Two thin sensor sheaths hang from the tip of a gas meter's probe. Design what protects them from knocks as the probe goes in and out, without shielding them from the flow.

Distances run downwards from the shoulder of the bulkhead that carries the sheaths.
- **Bulkhead:** 17 mm across at the shoulder, with a spigot 14.4 mm in diameter and 4 mm long below it. The guard stays here for good.
- **Sheaths:** 4 mm in diameter, side by side across the flow, 3.5 mm either side of the axis, ending at 32 mm. Their sensing elements lie from 18 to 30 mm.
- **Valve:** the probe passes a 20.5 mm bore. With the probe raised, the shut ball's crown is at 42.2 mm.
- **Seals:** for renewal, two O-rings slide off over the tip. They measure 17.1 mm inside and mustn't be cut.

Gas at 25 bar, -40 to 200 °C, up to 100 m/s referred to 1 bar and 20 °C; drag here is about 8 N. Make 3,000 a year.

The guard is a short tube with a window milled straight through it along the flow. It is turned from 316L, whose low carbon content suits a welded part in the gas stream.

The outside is 17 mm, so the O-rings, 17.1 mm inside, pass over it unstretched. That leaves only 0.05 mm a side, so a ring that slides over slightly off centre rubs on the window's outer edges. Left sharp, at 45° along the bars, these could cut it, so they are rounded to 0.3 mm and polished. The 14.5 mm bore fits the bulkhead's spigot and leaves 1.75 mm beside the sheaths.

The sheaths span 7 + 4 = 11 mm, and the window is 12 mm wide, so both stand in open flow. It is 30 mm long with round ends. Its full-width part runs from 12 to 30 mm below the shoulder and takes in the whole of both elements. The two bars left standing lie beside the sheaths, not upstream of them.

At 40 mm long, the guard reaches 8 mm past the sheaths and stays 2.2 mm clear of the shut ball. The last 4 mm is a closed ring that ties the bars together. Its outside tapers to 16 mm, which leads the probe into the valve.

CAD program (build123d, mm):

```python
"""Guard. z runs upwards from its lower end, so the bulkhead's shoulder is at z = 40; the gas flows along x."""

from build123d import *

EDGE = 0.5  # usual chamfer
WINDOW_EDGE_R = 0.3  # polished too, so that the window can't cut an O-ring
GUARD_D, GUARD_L, GUARD_BORE, WINDOW_W, WINDOW_L, WINDOW_Z = 17, 40, 14.5, 12, 30, 19  # slim, so that the O-rings pass over its window unstretched


def section(outside, inside=None):
    """Half section between two outlines that run the same way; a third number rounds that corner."""
    points = outside + (inside or [(0, outside[0][1]), (0, outside[-1][1])])[::-1]
    with BuildSketch(Plane.XZ) as sketch:
        with BuildLine():
            Polyline(*dict.fromkeys((p[0] / 2, p[1]) for p in points), close=True)
        make_face()
        for d, z, radius in (p for p in points if len(p) == 3):
            fillet(sketch.vertices().sort_by_distance((d / 2, z))[0], radius)
    return sketch.sketch


GUARD_NOSE = [(GUARD_D - 2 * EDGE, 0), (GUARD_D, 2)]  # leads the probe into the ball

with BuildPart() as guard:
    revolve(Rot(Z=90) * section(GUARD_NOSE + [(GUARD_D, GUARD_L)]))  # starts in a bar, so that the surface's seam misses the window
    Hole(GUARD_BORE / 2)
    with BuildSketch(Plane.YZ):
        with Locations((0, WINDOW_Z)):
            SlotOverall(WINDOW_L, WINDOW_W, rotation=90)
    extrude(amount=GUARD_D, both=True, mode=Mode.SUBTRACT)
    outer_face = guard.faces().sort_by(SortBy.AREA)[-1]
    fillet([edge for wire in outer_face.inner_wires() for edge in wire.edges()], WINDOW_EDGE_R)

result = guard.part
```
